An outdoor machine's electronics bay needs a removable cover that keeps out spray, 5,000 a year. The bay's rim is flat, 242 × 177 mm outside with walls about 2.5 mm thick, and is sealed by a closed-cell foam gasket 5 mm wide, 3 mm thick and 244.4 × 179.4 mm outside; the only screw points, piloted for 3.5 mm screws, lie level with the rim at x ±105, y ±95 mm from its centre. A motor 52 mm across rises 36 mm above the rim in the middle, an outer shell leaves at least 45 mm of height over the middle but only about 30 mm toward the corners, at x ±110, y ±77, and the bay must breathe, and let a buzzer be heard, through a 19 mm adhesive membrane at x −30, y 0.

Four screws, up to 210 mm apart, must hold a foam seal down all round, so stiffness at the edge decides the shape. The lid is moulded in ABS with 2.5 mm walls. An upright kerb, 20 mm high, rises 4 mm inside the rim's outline. On edge, a 2.5 × 20 mm wall has a second moment of about 1,670 mm⁴; a flat strip 10 mm wide has 13. The flange therefore stays nearly flat between screws.

The gasket sits in a recess 1.9 mm deep. Four ears bear directly on the screw points, which limits the squeeze there to 1.1 mm. From the kerb the roof slopes up to a flat top 41 mm above the rim, with 2.5 mm to spare over the motor, and sheds water. A 9 mm hole lies under the membrane. Two lips stand inside the long walls, 1.4 mm clear of them.

The part in CadQuery (millimetres):

```python
"""Lid."""

import math
import cadquery as cq

BAY_Y = 88.5
RIM_Z = 125
BAY_X = 121
TUB_DRAFT = 0.6
LID_SCREWS = [(x, s * (BAY_Y + 6.5)) for x in (-105, 105) for s in (-1, 1)]
LID_WALL, LID_EAR, LID_TOP, GASKET_WIDTH, GASKET_THICKNESS, GASKET_SQUEEZE = 2.5, 4.4, 166, 5, 3, 1.1
KERB_HEIGHT, KERB_INSET, KERB_DRAFT, KERB_KNEE_R, KERB_FOOT_R = 20, 4, 2, 5, 1.5  # the lid's upright wall, close to the gasket, keeps its flange from bowing between the screws
LID_CROWN, LID_CORNER_R = (46, 42), 24  # half length and half width of the lid's flat top
LID_HOLE = 4.3
VENT_X = -30
VENT_HOLE = 9


def lean(height, degrees=TUB_DRAFT):
    return height * math.tan(math.radians(degrees))


def rounded_rect(length, width, radius):
    return cq.Sketch().rect(length, width).vertices().fillet(radius)


GASKET_SIZE = (2 * BAY_X + 2.4, 2 * BAY_Y + 2.4)
GASKET_SEAT = GASKET_THICKNESS - GASKET_SQUEEZE
LID_FLANGE_Z = GASKET_SEAT + LID_WALL


def lid_dome(wall):
    """An upright kerb under a sloping roof, from the flange up."""
    knee_z = LID_FLANGE_Z + KERB_HEIGHT - wall * 0.8
    sections = []
    for z in (LID_FLANGE_Z - wall, knee_z):
        inset = KERB_INSET + wall + lean(z - LID_FLANGE_Z, KERB_DRAFT)
        section = rounded_rect(2 * (BAY_X - inset), 2 * (BAY_Y - inset), LID_CORNER_R + KERB_INSET - inset)
        sections.append(section.moved(cq.Location(cq.Vector(0, 0, z))))
    crown = rounded_rect(*(2 * half - wall * 0.6 for half in LID_CROWN), LID_CORNER_R)
    sections.append(crown.moved(cq.Location(cq.Vector(0, 0, LID_TOP - RIM_Z - wall))))
    return (
        cq.Workplane("XY")
        .placeSketch(*sections)
        .loft(ruled=True)
        .edges(cq.selectors.BoxSelector((-BAY_X, -BAY_Y, knee_z - 0.1), (BAY_X, BAY_Y, knee_z + 0.1)))
        .fillet(KERB_KNEE_R - wall)
    )


length, width = GASKET_SIZE
ears = cq.Workplane("XY").pushPoints(LID_SCREWS).circle(12 / 2).extrude(LID_EAR, taper=1)
gasket_pocket = (
    cq.Workplane("XY")
    .placeSketch(rounded_rect(length + 0.6, width + 0.6, 1))
    .extrude(GASKET_SEAT, taper=2)
)

part = (
    cq.Workplane("XY")
    .placeSketch(rounded_rect(length + 4.8, width + 4.8, 3))
    .extrude(LID_FLANGE_Z, taper=1)
    .union(ears)
    .union(lid_dome(0))
    .edges(cq.selectors.BoxSelector((-BAY_X, -BAY_Y, LID_FLANGE_Z - 0.1), (BAY_X, BAY_Y, LID_FLANGE_Z + 0.1)))
    .fillet(KERB_FOOT_R)
    .cut(gasket_pocket)
    .cut(lid_dome(LID_WALL))
)

for s in (-1, 1):  # lips that stand inside the bay's long walls
    y = s * (width / 2 - GASKET_WIDTH - 1.3)
    lip = (
        cq.Workplane(cq.Plane(origin=(0, y, GASKET_SEAT), xDir=(1, 0, 0), normal=(0, 0, -1)))
        .rect(2 * (BAY_X - 6), 2)
        .extrude(GASKET_SEAT + 4, taper=TUB_DRAFT)
    )
    part = part.union(lip)

result = (
    part
    .copyWorkplane(cq.Workplane("XY", origin=(0, 0, LID_EAR)))
    .pushPoints(LID_SCREWS)
    .hole(LID_HOLE, LID_EAR)
    .copyWorkplane(cq.Workplane("XY", origin=(VENT_X, 0, LID_TOP - RIM_Z)))
    .pushPoints([(0, 0)])
    .hole(VENT_HOLE, LID_WALL)
)
```
